On a hand drill this arm joins the crank shaft to the handle's pin. Datum: the shaft's axis and the arm's outer face.

- Shaft: 8 mm square end with a shoulder 7 mm below the outer face. Its end is peened over the arm.
- Handle pin: parallel to the shaft, 81 mm away. An 8 mm tenon is riveted through, with a 10.5 mm flange on the outer face and a 10.5 mm rivet head underneath.
- The shaft's bearing boss, 20 mm across, ends 7.1 mm below the outer face. Elsewhere the frame comes up to 13.1 mm below it, and the arm must pass with at least 3 mm to spare.
- Load: 100 N, 59 mm above the outer face, in any direction square to the pin.
- Bare hands and damp sheds; it is on show, and should look right beside old tools.
- 1,000 a year, with no dies.

Brass C360 stands the damp without paint, polishes well and cuts freely. The arm is milled from flat bar and its square hole broached, so it needs no die.

Twist governs the thickness. A push across the arm acts 62 mm above its mid-plane, which makes 6.2 N m. At the narrow end the blade is 8.6 mm wide, and at 6.5 mm thick the shear is about 75 MPa, equal to 130 MPa in tension. This brass yields at about 170. A 5 mm blade would go past that.

The blade swells to 14.6 mm toward the shaft, where bending grows. The shaft's eye is 20 mm across and 7 mm thick, with 4.3 mm of brass outside the square's corners. The pin's eye is 16 mm, which leaves 4 mm round the tenon and a seat for flange and rivet head. Away from the boss, the blade clears the frame by 6.6 mm.

CAD program (CadQuery, mm):

```python
"""Crank arm."""

import cadquery as cq

CRANK_R = 81
EYE_D, EYE_T, ARM_T, SMALL_EYE_D, NOTCH_R = 20, 7, 6.5, 16, 1.6
BLADE = ((7, 4.5), (13, 6.8), (22, 7.3), (48, 5.9), (75, 4.2))  # distance from the shaft, half width
SQUARE = 8
TENON_D = 8


def notch(side, end, eye, eye_r):
    """Where the notch arc leaves the blade's side, and its start, middle and end points."""
    inner, outer = end, 0.5
    for _ in range(50):
        at = (inner + outer) / 2
        on_blade = side.positionAt(at)
        along = side.tangentAt(at)
        center = on_blade + cq.Vector(-along.y, along.x, 0) * NOTCH_R
        if (center - eye).Length < eye_r + NOTCH_R:
            inner = at
        else:
            outer = at
    on_eye = eye + (center - eye).normalized() * eye_r
    middle = center + (on_blade + on_eye - center * 2).normalized() * NOTCH_R
    return at, (on_blade, middle, on_eye)


def arm_outline():
    """A leaf-shaped blade between two round eyes."""
    side = cq.Edge.makeSpline([cq.Vector(x, y, 0) for x, y in BLADE])
    start, big_notch = notch(side, 0, cq.Vector(0, 0, 0), EYE_D / 2)
    stop, small_notch = notch(side, 1, cq.Vector(CRANK_R, 0, 0), SMALL_EYE_D / 2)
    upper = [
        cq.Edge.makeThreePointArc(*big_notch),
        side.trim(side.paramAt(start), side.paramAt(stop)),
        cq.Edge.makeThreePointArc(*small_notch),
    ]
    lower = [edge.mirror("XZ") for edge in upper]
    eyes = [
        cq.Edge.makeThreePointArc(p, cq.Vector(x, 0, 0), cq.Vector(p.x, -p.y, 0))
        for p, x in (
            (big_notch[-1], -EYE_D / 2),
            (small_notch[-1], CRANK_R + SMALL_EYE_D / 2),
        )
    ]
    return cq.Wire.assembleEdges([*upper, eyes[1], *reversed(lower), eyes[0]])


arm = cq.Workplane("XY").add(arm_outline()).toPending().extrude(-ARM_T)
arm = arm.union(cq.Workplane("XY").circle(EYE_D / 2).extrude(-EYE_T))
arm = arm.cut(cq.Workplane("XY").rect(SQUARE, SQUARE).extrude(-EYE_T))
arm = arm.cut(cq.Workplane("XY").center(CRANK_R, 0).circle(TENON_D / 2).extrude(-EYE_T))

result = arm
```
